This ring centres two KF25 vacuum flanges, sets the gap between them and carries their O-ring. Measured from its mid-plane, the flat flange faces must stop at ±1.95 mm. Each flange has a recess 26.2 mm across and 2.5 mm deep, with its edge broken 0.1 mm, and the pipes should line up within 0.5 mm. The O-ring is FKM, 28 mm in bore and 5 mm in cord when free. It must stay on in handling, come off by hand, and be backed against 1 bar of outside air. The clamp presses the flanges together with up to 12 kN. Gas needs a clear passage of at least 22 mm. Condensate, ethanol and a 121 °C autoclave all reach the part, and 30,000 are needed a year.

The 12 kN has to pass through a rib, not through the parts that centre. The rib is 3.9 mm thick and 29.4 mm across; its flat faces bear 106 MPa where the flanges touch them, and the wall behind the seat up to about 182 MPa, under the 205 MPa at which 304 stainless steel yields.

A lip on each side, 26.0 mm across, enters the recess with 0.2 mm of play. The lips stand 2.05 mm high and so end 0.45 mm short of the recess floor, unloaded. Their 0.5 mm wall leaves a 25 mm bore. The fillet at their root is 0.1 mm, so that even with a lip against the recess wall it ends where the flange's flat begins. A 0.2 mm fillet clears the recess's broken edge only when the ring sits dead centre; off centre, the flat would meet it where it still stands 0.03 mm above the rib, and the flange could seat askew.

Round the rib runs a concave seat of 2.5 mm radius, with its root at 28.7 mm. It stretches the O-ring 2.5%, and the rims ask for 5% before it can leave. The rims need a 0.2 mm radius to spare the rubber, but the model still leaves them sharp; they must be rounded before the ring is made. The stresses above count on it too: on sharp rims the flanges bear further out, and the wall behind the seat would see up to about 208 MPa, with no margin left to yield.

The ring is turned from tube in one chucking, so lips, bore and seat run true. The lip ends have 0.1 mm chamfers.

The part in build123d (millimetres):

```python
"""Carrier."""

from build123d import *

LIP_D = 26  # enters the 26.2 x 2.5 recess of a KF25 flange, ISO 2861
BORE_D = 25
HEIGHT = 8  # over both lips; the lower lip mirrors the upper
RIB_T = 3.9  # the flanges stop on the rib, ISO 2861, with the cord squeezed 21 %
RIB_D = 29.4  # the O-ring must stretch 5 % to pass it
SEAT_D = 28.7  # root of the concave seat, which stretches the O-ring 2.5 %
SEAT_R = 2.5  # cradles the cord against vacuum
ROOT_R = 0.1  # between lip and rib; clears the recess's edge break of 0.1 even with a lip against the recess wall
RIM_R = 0.2  # edges of the rib, which the O-ring rides over; their fillet doesn't take yet, so the model leaves them sharp
EDGE = 0.1  # chamfers on the ends of the lips
SEAT_X = SEAT_D / 2 + SEAT_R  # centre of the seat's arc

with BuildPart() as carrier:
    with BuildSketch(Plane.XZ) as section:
        with Locations((BORE_D / 2, 0)):
            # sleeve, whose ends are the lips
            Rectangle((LIP_D - BORE_D) / 2, HEIGHT, align=(Align.MIN, Align.CENTER))
            chamfer(section.vertices(), EDGE)
            # rib
            Rectangle((RIB_D - BORE_D) / 2, RIB_T, align=(Align.MIN, Align.CENTER))
        rib_corners = section.vertices().filter_by_position(Axis.Y, -RIB_T / 2, RIB_T / 2)
        roots, rims = rib_corners.group_by(Axis.X)[-2:]
        fillet(roots, ROOT_R)
        fillet(rims, RIM_R)
        # seat
        with Locations((SEAT_X, 0)):
            Circle(SEAT_R, mode=Mode.SUBTRACT)
    revolve(axis=Axis.Z)

result = carrier.part
```
